The wrist of an arm prosthesis needs a seat between the nylon forearm shell and a bought steel coupling insert, bonded into the one and taking the thread of the other. Measured from the shell's end face inward, the shell has a 41.2 mm bore, on average 17 mm deep before it widens; the insert has a 37.9 mm flange, 1.5 mm thick, whose underside lies at 4.6 mm, and an M36 x 1 thread from there to 18 mm. On the outer side the hand's 43 mm plate turns 4 mm from the shell's face and mustn't be touched. Up to 45 kg hangs from the hand, so 441 N pulls along the axis; sweat reaches the joint, and the yearly need is 200.

Everything here is round about one axis, so the ring is turned from 6061 tube and anodised against sweat.

The body is 41 mm across and leaves 0.1 mm all round for adhesive. Over the bore's 17 mm the bond has about 2,200 mm², so 441 N shears it with only 0.2 MPa. Two grooves, 2 mm wide and 0.4 mm deep, key the adhesive as well.

A 45 mm rim, 1.5 mm thick, stops on the shell's end face and sets the depth; 2.5 mm stays free to the turning plate. The 38 mm counterbore is 6.1 mm deep, which puts the insert's flange where it belongs. Below it the M36 x 1 thread runs to the end. A few drops of medium thread-locker keep the insert from unscrewing as the hand is turned. The insert goes in from the hand's side, so it can be changed without breaking the bond.

The model, in build123d:

```python
"""Lamination ring. The coupling's insert is screwed in from the hand's end, up to its flange. The grooves key the adhesive.
z runs from the ring's inner end toward the hand, and the shell's end face lies at z = 18. INSERT_X, RING_X, RING_END and SHELL_X count from the face of the hand's plate."""

import cmath
import math
from build123d import *

INSERT_X = -7.1
FLANGE_T = 1.5
INSERT_THREAD = 36
RING_GROOVES = (5, 12)
INSERT_D = 38
RING_D = 41
RING_RIM_D = 45
RING_X = -2.5
RING_END = -22
SHELL_X = -4


def uv(p):
    return p.real, p.imag


def outline(points):
    """A face through corners (u, v) or (u, v, radius)."""
    corners, runs = [complex(*p[:2]) for p in points], []
    for k, (p, c) in enumerate(zip(points, corners)):
        a, b = corners[k - 1] - c, corners[(k + 1) % len(corners)] - c
        a, b, r = a / abs(a), b / abs(b), p[2] if len(p) > 2 else 0
        half = abs(cmath.phase(a / b)) / 2
        runs.append([c + a * r / math.tan(half), c + (a + b) / abs(a + b) * r * (1 / math.sin(half) - 1), c + b * r / math.tan(half)] if r else [c])
    edges = []
    for run, after in zip(runs, runs[1:] + runs[:1]):
        if len(run) == 3:
            edges.append(Edge.make_three_point_arc(*map(uv, run)))
        if abs(after[0] - run[-1]) > 1e-6:
            edges.append(Edge.make_line(uv(run[-1]), uv(after[0])))
    face = Face(Wire(edges))
    return face if face.normal_at().Z > 0 else -face


def oblong(u0, u1, v0, v1, r=0):
    return outline([(u0, v0, r), (u1, v0, r), (u1, v1, r), (u0, v1, r)])


CUT = Mode.SUBTRACT


def ring_profile():
    length = RING_X - RING_END
    return [(RING_D / 2 - 0.5, 0), (RING_D / 2, 0.5), (RING_D / 2, SHELL_X - RING_END), (RING_RIM_D / 2, SHELL_X - RING_END), (RING_RIM_D / 2, length - 0.3), (RING_RIM_D / 2 - 0.3, length)]


seat, length = INSERT_X - FLANGE_T - RING_END, RING_X - RING_END
with BuildPart() as part:
    revolve(Plane.XZ * outline([(INSERT_THREAD / 2, 0), *ring_profile(), (INSERT_D / 2, length), (INSERT_D / 2, seat), (INSERT_THREAD / 2, seat)]), Axis.Z)
    for z in RING_GROOVES:
        revolve(Plane.XZ * oblong(RING_D / 2 - 0.4, RING_D, z, z + 2), Axis.Z, mode=CUT)

result = part.part
```
